- Pushes a potato through a blade grid and clears the sticks out of it; comes off by hand for washing.
- Datum: cutting axis and the grid frame's back face.
- Grid: 8 × 8 openings, 10 clear, pitch 10.8. Edges lie 0.2 and spines 13.2 beyond the datum.
- At the end of the stroke the flat plate behind the pusher stops 11.5 short of the datum.
- That plate is 80 square, parallel to the grid, with two M5 screws on one diagonal, 38.2 from the axis, reaching 7.5 out of it.
- The tray's sides pass 42.8 from the axis.
- It must never touch an edge.
- Load: 750 N, from potatoes up to 70 thick.
- Food contact, salt, detergent.
- 20,000 a year.

Sixty-four studs on a plate would be slow to machine, so the part is pressure die cast in aluminium A380. This alloy contains copper and still has to be cleared for food contact.

The base is 82 square, 1.8 clear of the tray, and 10 thick, which stops it 1.5 short of the frame. Studs 16 high then end 1.3 past the spines.

The 36 inner studs are round, 7.2 at the root. In the outer rows that size would overhang the base, so 24 oblong studs of 7.6 × 4.2 and four round ones of 5.2 stand there. The least gap to a blade is 1.2. All taper by 3° to leave the die.

The back is hollowed to 3 mm walls with 2 mm ribs, which saves weight and keeps the casting even. Two bosses at rib crossings are tapped M5, 9 deep; their drill points end inside a stud.

CAD program (FreeCAD, mm):

```python
"""Pusher."""

import math

import FreeCAD as App
import Part
from FreeCAD import Vector

DIE_DRAFT = 1.5
CORE_DRAFT = 3
M5 = 5
M5_CORE = 4.2
CELLS, OPENING, BLADE_T = 8, 10, 0.8
PITCH = OPENING + BLADE_T
PUSHER, PUSHER_R, PUSHER_BASE, STUD_H = 82, 5, 10, 16
STUD_D, EDGE_STUD, CORNER_STUD_D, CORNER_STUD_AT = 7.2, (7.6, 4.2), 5.2, 37
TIP_RING, TIP_GROOVE, TIP_DEPTH = (4, 1.6), (4.4, 1.2), 0.4
PUSHER_WALL, RIB_PITCH, RIB_T, PUSHER_BOSS_D = 3, 2.5 * PITCH, 2, 10
POCKET_R = 1.5
THUMB_AT = [(RIB_PITCH, -RIB_PITCH), (-RIB_PITCH, RIB_PITCH)]
THUMB_TAP, THUMB_DRILL = 9, 10.5  # depths for M5


def heading(angle):
    """Unit vector in the XY plane, angle in degrees."""
    return Vector(math.cos(math.radians(angle)), math.sin(math.radians(angle)), 0)


def grid(dx, dy, nx, ny):
    """Points of a grid centred on the origin."""
    return [
        Vector((i - (nx - 1) / 2) * dx, (j - (ny - 1) / 2) * dy, 0)
        for i in range(nx)
        for j in range(ny)
    ]


def drafted(arcs, height, draft):
    """Solid on z = 0 whose walls lean inwards by draft degrees.

    The outline runs counter-clockwise through tangent arcs, with lines between
    them. Each arc is (centre, radius, start, end), the angles being those of
    the outward normal; the radius is negative where the outline is hollow.
    """
    inset = height * math.tan(math.radians(draft))

    def rise(centre, radius, angle):
        out = heading(angle)
        return centre + out * radius, centre + out * (radius - inset) + Vector(0, 0, height)

    walls = []
    for i, (centre, radius, start, end) in enumerate(arcs):
        foot, head = rise(centre, radius, start)
        last_centre, last_radius, _, last_end = arcs[i - 1]
        last_foot, last_head = rise(last_centre, last_radius, last_end)
        if foot.distanceToPoint(last_foot) > 1e-6:
            loop = Part.makePolygon([last_foot, foot, head, last_head, last_foot])
            walls.append(Part.Face(loop))
        turn = end - start
        side = Part.makeLine(foot, head)
        walls.append(side.revolve(centre, Vector(0, 0, turn), abs(turn)))

    caps = []
    for z in (0, height):
        rim = [e for w in walls for e in w.Edges if abs(e.CenterOfMass.z - z) < 1e-6]
        caps.append(Part.Face(Part.Wire(Part.sortEdges(rim)[0])))

    shell = Part.Shell(walls + caps)
    shell.sewShape()
    return Part.Solid(shell)


def rounded_rect(x0, x1, y0, y1, r):
    """Corner arcs of a rounded rectangle."""
    return [
        (Vector(x1 - r, y1 - r, 0), r, 0, 90),
        (Vector(x0 + r, y1 - r, 0), r, 90, 180),
        (Vector(x0 + r, y0 + r, 0), r, 180, 270),
        (Vector(x1 - r, y0 + r, 0), r, 270, 360),
    ]


def slot(length, width, angle, height, draft=0):
    """Slot centred on the origin, length taken over its round ends."""
    end = heading(angle) * ((length - width) / 2)
    arcs = [
        (end, width / 2, angle - 90, angle + 90),
        (end * -1, width / 2, angle + 90, angle + 270),
    ]
    return drafted(arcs, height, draft)


def pocket(x0, x1, y0, y1):
    """One pocket between the ribs, going round a boss at its corner."""
    boss_r = PUSHER_BOSS_D / 2
    reach = boss_r + POCKET_R
    lean = math.degrees(math.asin((RIB_T / 2 + POCKET_R) / reach))
    arcs = []
    for arc in rounded_rect(x0, x1, y0, y1, POCKET_R):
        centre, _, start, end = arc
        bosses = [Vector(x, y, 0) for x, y in THUMB_AT]
        near = [b for b in bosses if b.distanceToPoint(centre) < boss_r]
        if near:
            boss = near[0]
            arcs += [
                (boss - heading(end - lean) * reach, POCKET_R, start, end - lean),
                (boss, -boss_r, end - lean, start + lean),
                (boss - heading(start + lean) * reach, POCKET_R, start + lean, end),
            ]
        else:
            arcs.append(arc)

    depth = PUSHER_BASE - PUSHER_WALL
    solid = drafted(arcs, depth, CORE_DRAFT)
    floor = [e for e in solid.Edges if abs(e.CenterOfMass.z - depth) < 1e-4]
    return solid.makeFillet(0.8, floor)


def pusher_casting():
    """The pusher before its holes are tapped; its back lies on z = 0."""
    inner = (PITCH, PITCH, CELLS - 2, CELLS - 2)
    border_span = (CELLS - 1) * PITCH
    border_x = (PITCH, border_span, CELLS - 2, 2)
    border_y = (border_span, PITCH, 2, CELLS - 2)

    half = PUSHER / 2
    body = drafted(rounded_rect(-half, half, -half, half, PUSHER_R), PUSHER_BASE, DIE_DRAFT)

    # ribbed back with two bosses
    inside = half - PUSHER_WALL
    spans = [
        (-inside, -RIB_PITCH - RIB_T / 2),
        (-RIB_PITCH + RIB_T / 2, -RIB_T / 2),
        (RIB_T / 2, RIB_PITCH - RIB_T / 2),
        (RIB_PITCH + RIB_T / 2, inside),
    ]
    body = body.cut([pocket(x0, x1, y0, y1) for x0, x1 in spans for y0, y1 in spans])

    # a stud for each opening
    narrowing = STUD_H * math.tan(math.radians(CORE_DRAFT))
    stud = Part.makeCone(STUD_D / 2, STUD_D / 2 - narrowing, STUD_H)
    corner_stud = Part.makeCone(CORNER_STUD_D / 2, CORNER_STUD_D / 2 - narrowing, STUD_H)
    stud_x = slot(*EDGE_STUD, 0, STUD_H, CORE_DRAFT)
    stud_y = slot(*EDGE_STUD, 90, STUD_H, CORE_DRAFT)
    corners = (2 * CORNER_STUD_AT, 2 * CORNER_STUD_AT, 2, 2)
    base = Vector(0, 0, PUSHER_BASE)
    studs = [
        shape.translated(at + base)
        for shape, places in (
            (stud, inner),
            (stud_x, border_x),
            (stud_y, border_y),
            (corner_stud, corners),
        )
        for at in grid(*places)
    ]
    body = body.fuse(studs)

    reach = PUSHER / 2 - 0.5  # takes in the stud roots but not the rim
    stud_roots = App.BoundBox(
        -reach, -reach, PUSHER_BASE - 0.1, reach, reach, PUSHER_BASE + 0.1
    )
    body = body.makeFillet(0.5, [e for e in body.Edges if stud_roots.isInside(e.BoundBox)])

    # rings and grooves in the tips
    ring = Part.makeCylinder(TIP_RING[0] / 2, TIP_DEPTH).cut(
        Part.makeCylinder(TIP_RING[1] / 2, TIP_DEPTH)
    )
    groove_x = slot(*TIP_GROOVE, 0, TIP_DEPTH)
    groove_y = slot(*TIP_GROOVE, 90, TIP_DEPTH)
    bottom = Vector(0, 0, PUSHER_BASE + STUD_H - TIP_DEPTH)
    tips = [
        shape.translated(at + bottom)
        for shape, places in ((ring, inner), (groove_x, border_x), (groove_y, border_y))
        for at in grid(*places)
    ]
    return body.cut(tips)


casting = pusher_casting()

# tapped for the thumb screws
taps = [Part.makeCylinder(M5 / 2, THUMB_TAP, Vector(x, y, 0)) for x, y in THUMB_AT]
drills = [Part.makeCylinder(M5_CORE / 2, THUMB_DRILL, Vector(x, y, 0)) for x, y in THUMB_AT]

result = casting.cut(taps).cut(drills)
Part.show(result)
```
